Between a motor's steel can and its end cap, one insulating piece carries two brushes and brings in the supply cable; its rims lie at z = 0 and 14, 34 mm across, each 0.8 mm from its neighbour over a flat gasket. The can has a 31 mm bore with a 3 mm keyway at 90°; the 9 mm commutator reaches up to z = 7.9; two brass brush cages at 90° and 270° start 5.5 mm from the axis and have 1.6 mm holes at (±4.8, ±9.5), and M2 bolts pass at (±13.6, 0). A 3 mm cable enters at 195°, z = 11.4, through a grommet with a 4.5 mm neck, and a crimped sleeve 4.8 mm in diameter, ending at 10.1 mm radius, must take any tug; wires leave downward at 156.3°, 13.8 mm radius. Brushes run warm, and 50,000 are needed a year.

The piece insulates live cages next to hot brushes and is clamped by the motor's bolts, so I mould it in nylon with 30% glass, which stays stiff when warm.

It is a ring with a wall of about 1.5 mm and a 1.8 mm floor. Four 1.5 mm pegs pass through the cages' feet and are heat-staked. A 12 mm hole clears the commutator, and a fence up to z = 8 stands around it between the cages, to keep loose wires off the bars.

Below the floor, a land sets the gasket's gap, and two arcs and a key centre and time the brushes in the can. The arcs stop short of the tie bolts.

The grommet slides into a 4.2 mm notch, open at the top, which squeezes its neck. Behind it stands a fork 6.6 mm wide with a 3.2 mm slot: the cable drops in, but the 4.8 mm sleeve cannot pass. A strut braces the fork against the wall.

The model, in CadQuery:

```python
"""Brush housing. A ring whose floor carries the brush cages on four pegs; the grommet slides into the notch, and the cable into the fork."""

from math import cos, radians, sin
import cadquery as cq

DRAFT = 1
CORE_DRAFT = 2
MOULD_DRAFT = 0.6
GASKET_GAP = 0.8
LAND = 1.1
SEAM_GAP = 0.6
LUG_H = 14
COVER_H = 12.9
BASE_H = 5.5
Z_BASE = LUG_H + COVER_H + SEAM_GAP
Z_DECK = Z_BASE + BASE_H
MOTOR_D, CAN_BORE, MOTOR_TURN, TIE_R = 34, 31, -15, 13.6
SHIELD_H = 4.2
CAN_L = 57.8
HOUSING_H = 14
Z_CAN = Z_DECK + SHIELD_H + GASKET_GAP
Z_HOUSING = Z_CAN + CAN_L + GASKET_GAP
TIES = [(TIE_R, 0), (-TIE_R, 0)]
CABLE_D = 3  # two cores of 1.15 for 5 A in a jacket of 0.35
Z_CABLE = 108
NOTCH_W = 4.2
FORK_R = 10.1
FORK_W = 6.6
FORK_T = 1.6
STRUT_T = 1
CAN_KEY_W, CAN_KEY_R, CAN_KEY_ANGLE = 3, 15.9, 90  # one keyway in the can times its magnets to the brushes
WIRE_ANGLE = 156.3
DUCT_D = 3
DUCT_R = (CAN_BORE - DUCT_D) / 2 - 0.03
COMMUTATOR_D = 9
FLOOR_T = 1.8
FENCE_H = 8
CAGE_T = 0.3
CAGE_X = (5.5, 13.2)
PEGS, PEG_D, PEG_HEAD = [(9.5, 4.8), (9.5, -4.8)], 1.5, (2.6, 0.7)
O = [(0, 0)]


def polar(r, angle):
    return r * cos(radians(angle)), r * sin(radians(angle))


def facing(z0, z1):
    """A workplane at z0 whose normal points toward z1."""
    return cq.Workplane(cq.Plane((0, 0, z0), (1, 0, 0), (0, 0, 1 if z1 > z0 else -1)))


def rounds(places, d, z0, z1, draft=0):
    """Bosses or holes along z: d across at z0, narrowing toward z1 by the draft."""
    # a plane that faces down has its y reversed
    side = 1 if z1 > z0 else -1
    points = [(x, side * y) for x, y in places]
    return facing(z0, z1).pushPoints(points).circle(d / 2).extrude(abs(z1 - z0), taper=draft)


def oblong(x, length, width, z0, z1, draft):
    """A block whose middle lies at x: full size at z0, drawn to z1 with draft."""
    return facing(z0, z1).center(x, 0).rect(length, width).extrude(abs(z1 - z0), taper=draft)


def turned(body, angle):
    return body.rotate((0, 0, 0), (0, 0, 1), angle)


def can_lips():
    """A land under z = 0, and two arcs that centre a piece in the 31 mm bore and leave the tie screws and wires free."""
    return (
        rounds(O, CAN_BORE - 0.08, 0, -3, DRAFT)
        .intersect(oblong(0, 20, MOTOR_D, 0, -3, CORE_DRAFT))
        .union(rounds(O, MOTOR_D - 2 * LAND, -GASKET_GAP, 0))
        .cut(rounds(O, CAN_BORE - 3, -3, 0, 3))
    )


cable, hole, toward_cable = Z_CABLE - Z_HOUSING, COMMUTATOR_D + 3, 180 - MOTOR_TURN

fork = (
    oblong(FORK_R + FORK_T / 2, FORK_T + 0.2, FORK_W, 0, HOUSING_H, MOULD_DRAFT)
    .union(oblong(FORK_R + 3.2, 5, STRUT_T, 0, 2 * cable - HOUSING_H - 0.8, MOULD_DRAFT))
    .cut(oblong(FORK_R, 8, CABLE_D + 0.2, HOUSING_H, cable, MOULD_DRAFT))
    .cut(cq.Workplane("YZ", origin=(FORK_R, 0, cable)).circle(CABLE_D / 2 + 0.05).extrude(4, both=True))
)

fence = rounds(O, hole + 2.4, 0, FENCE_H, MOULD_DRAFT).intersect(
    oblong(0, MOTOR_D, 2 * CAGE_X[0] - 1, 0, FENCE_H, MOULD_DRAFT)
)

can_key = turned(oblong(CAN_KEY_R - 0.7, 1.35, CAN_KEY_W, 0, -3, DRAFT), CAN_KEY_ANGLE)
notch = oblong(MOTOR_D / 2, 6, NOTCH_W, HOUSING_H, 2 * cable - HOUSING_H, MOULD_DRAFT)

# Pegs that rise from the floor through the cages' sheet, with their heads
peg_places = [(y, side * x) for x, y in PEGS for side in (1, -1)]
top = FLOOR_T + CAGE_T

housing = (
    rounds(O, MOTOR_D, 0, HOUSING_H, MOULD_DRAFT)
    .cut(rounds(O, CAN_BORE, HOUSING_H, FLOOR_T, MOULD_DRAFT))
    .union(can_lips())
    .union(can_key)
    .union(turned(fork, toward_cable))
    .union(fence)
    .cut(rounds(O, hole, FENCE_H, 0, MOULD_DRAFT))
    .cut(rounds(TIES, 2.4, -GASKET_GAP, FLOOR_T))
    .cut(rounds([polar(DUCT_R - 0.2, WIRE_ANGLE)], DUCT_D, -GASKET_GAP, FLOOR_T))
    .cut(turned(notch, toward_cable))
    .union(rounds(peg_places, PEG_D, FLOOR_T, top))
    .union(rounds(peg_places, PEG_HEAD[0], top, top + PEG_HEAD[1]))
)

result = housing
```
